This is the front half of the casing round a trimmer's upright motor, split through the motor's axis; heights are from the motor's lower face. The motor is 42 mm across and 70 mm tall, and 44.5 mm across from 10 to 44 mm. It is screwed to a plate 58 mm across and 2 mm thick, which the casing's foot also meets, level with the motor's lower face. Below, the casing passes a 58.4 mm bore; at 67 mm it rests on a ledge in a 76.4 mm recess whose axis is 7 mm outward. A handle rests on top at 135 mm, its legs 42 mm from that second axis. From below come 2.9 mm screws round the motor's axis: at the foot on 25.3 mm radius, 45° either side of straight ahead, and at the ledge on 33.5 mm radius, 30° and 95° from outward. The rear half takes 3.5 mm screws at 38 mm outward, height 103, and 24 mm inward, height 109, in 6.6 mm sockets. Cooling air and two leads enter above. Two a year.

A thin double-curved shell with ribs and bosses would normally be moulded, but two a year can't pay for a mould. PA12 powder prints it without supports, and stands a warm motor. The wall is 2.5 mm.

The neck is 58 mm across for its bore, and the dome grows from 76 to 82 mm, inside the handle's legs. Two ribs cradle the motor: one of 22.4 mm radius on its thick ring, one of 21.2 mm on the plain can, so play is 0.15 to 0.2 mm. Gaps in the ribs let air pass down from five slots in the dome. Bosses 7.4 mm wide take the screws from below. At the split, two tapered pegs 2 mm long enter the rear half's sockets and line the halves up before the screws go through them. Half of a 10 mm hole in the roof passes the leads.

CAD program (FreeCAD, mm):

```python
"""Front shell. z = 0 lies 5 mm above the motor's lower face, on its axis; x points outward and -y straight ahead."""

import math
import FreeCAD as App
import Part
from FreeCAD import Vector

REAR = Vector(0, 1, 0)
FRONT = Vector(0, -1, 0)
ABOVE = Vector(0, 0, 1)
SIDES = (1, -1)
CLEAR = {2: 2.4, 2.5: 2.9, 2.9: 3.2, 3: 3.4, 3.5: 3.9, 4: 4.5, 4.2: 4.6, 5: 5.5, 6: 6.6, 8: 9}
PILOT = {2.9: 2.3, 3.5: 2.7, 4.2: 3.3}  # for tapping screws in plastics
FIT = 0.2  # play a side where a printed piece is pushed on
LEAD_IN = 0.5
DOME_X, DOME_FOOT, DOME_STEP, DOME_TOP, DOME_FOOT_R, DOME_R, DOME_CROWN = 7, 62, 88, 130, 38, 41, 20
DOME_VENTS, DOME_VENT_Z, DOME_VENT_SIZE, DOME_BEAD = (58, 68, 78, 88, 98), 97, (4, 3), (84, 2)  # the bead's height and radius
SHELL_WALL, NECK_R = 2.5, 29
NECK_SCREW_R, NECK_SCREWS, NECK_BOSS_H, DOME_SCREW_R, DOME_SCREWS, DOME_BOSS_H, SCREW_BOSS_D = 25.3, 4, 9.5, 33.5, (30, 95), 13, 7.4
SHELL_BOSSES, SHELL_BOSS_D, SHELL_GRIP, SHELL_DOWEL_D = [(38, 98), (-24, 104)], 10.4, 5, 6.4
CRADLES = [(24, 22.4), (56, 21.2)]  # height over the motor's face, radius
WIRE_HOLE_X, WIRE_HOLE_D = -16, 10
CUTTER_FACE = -5


def polar(radius, angle, z=0):
    return Vector(radius * math.cos(math.radians(angle)), radius * math.sin(math.radians(angle)), z)


def cylinders(d, length, points, way=ABOVE):
    """Equal cylinders that start at each point and run along way."""
    return [Part.makeCylinder(d / 2, length, point, way) for point in points]


def screw_seat(d, sink, grip, points, room=60):
    """A clearance hole behind each point, and room for head and driver in front of it."""
    return cylinders(CLEAR[d], grip, points, REAR) + cylinders(sink, room, points, FRONT)


def dome(wall):
    foot, wide, top = DOME_FOOT_R - wall, DOME_R - wall, DOME_TOP - wall
    crown = DOME_CROWN - wall
    start, end = Vector(wide, 0, top - crown), Vector(wide - crown, 0, top)
    middle = Vector(wide - crown + crown * math.sqrt(0.5), 0, top - crown + crown * math.sqrt(0.5))
    outline = Part.makePolygon([
        end,
        Vector(0, 0, top),
        Vector(0, 0, DOME_FOOT + wall),
        Vector(foot, 0, DOME_FOOT + wall),
        Vector(foot, 0, DOME_STEP + wall / 2),
        Vector(wide, 0, DOME_STEP + 4 + wall / 2),
        start,
    ])
    section = Part.Face(Part.Wire(outline.Edges + [Part.Arc(start, middle, end).toShape()]))
    return section.revolve(Vector(0, 0, 0), ABOVE, 360).translated(Vector(DOME_X, 0, 0))


def cradle(z, radius):
    """A rib round the motor, with its lower face at z."""
    rib = Part.makeCylinder(2 * DOME_R, 2, Vector(0, 0, z))
    openings = [Part.makeCylinder(radius, 2, Vector(0, 0, z))]
    for k in range(4):
        gap = Part.makeBox(6, 14, 2, Vector(radius - 3, -7, z))  # air passes the ribs here
        openings.append(gap.rotated(Vector(0, 0, 0), ABOVE, 45 + 90 * k))
    return rib.cut(openings[0].multiFuse(openings[1:]))


def motor_shell():
    """Both halves as one: dome, neck, cradle ribs, bosses and vents."""
    room = dome(SHELL_WALL).fuse(
        Part.makeCylinder(NECK_R - SHELL_WALL, DOME_STEP - CUTTER_FACE, Vector(0, 0, CUTTER_FACE))
    ).removeSplitter()
    for z, radius in CRADLES:
        room = room.cut(cradle(CUTTER_FACE + z, radius))
    bosses = cylinders(SHELL_BOSS_D, 4 * DOME_R, [Vector(x, -2 * DOME_R, z) for x, z in SHELL_BOSSES], REAR)
    bosses += cylinders(SCREW_BOSS_D, NECK_BOSS_H, NECK_HOLES)
    bosses += cylinders(SCREW_BOSS_D, DOME_BOSS_H, DOME_HOLES)
    for boss in bosses:
        room = room.cut(boss)

    bead = Part.makeTorus(DOME_FOOT_R - LEAD_IN, DOME_BEAD[1], Vector(DOME_X, 0, DOME_BEAD[0]))
    neck = Part.makeCylinder(NECK_R, DOME_FOOT - CUTTER_FACE, Vector(0, 0, CUTTER_FACE))
    shell = dome(0).fuse(bead).fuse(neck).removeSplitter().cut(room)

    holes = cylinders(PILOT[2.9], NECK_BOSS_H, NECK_HOLES)
    holes += cylinders(PILOT[2.9], DOME_BOSS_H, DOME_HOLES)
    holes += cylinders(WIRE_HOLE_D, 2 * SHELL_WALL, [Vector(WIRE_HOLE_X, 0, DOME_TOP - 2 * SHELL_WALL)])
    width, height = DOME_VENT_SIZE
    depth = 3 * SHELL_WALL
    for side in SIDES:
        for angle in DOME_VENTS:
            vent = Part.makeBox(depth, width, height, Vector(DOME_R - depth / 2, -width / 2, DOME_VENT_Z - height / 2))
            holes.append(vent.rotated(Vector(0, 0, 0), ABOVE, side * angle).translated(Vector(DOME_X, 0, 0)))
    for hole in holes:
        shell = shell.cut(hole)
    return shell


SHELL_SEATS = [Vector(x, -SHELL_GRIP, z) for x, z in SHELL_BOSSES]
NECK_HOLES = [polar(NECK_SCREW_R, (k + 0.5) * 360 / NECK_SCREWS, CUTTER_FACE) for k in range(NECK_SCREWS)]
DOME_HOLES = [polar(DOME_SCREW_R, s * angle, DOME_FOOT) for angle in DOME_SCREWS for s in SIDES]

half = motor_shell().common(Part.makeBox(200, 100, 200, Vector(-100, -100, -30)))
for x, z in SHELL_BOSSES:
    half = half.fuse(Part.makeCone(SHELL_DOWEL_D / 2, SHELL_DOWEL_D / 2 - FIT, 2, Vector(x, 0, z), REAR))
half = half.removeSplitter()
for tool in screw_seat(3.5, 7.2, SHELL_GRIP + 2, SHELL_SEATS):
    half = half.cut(tool)

result = half.removeSplitter()
Part.show(result)
```
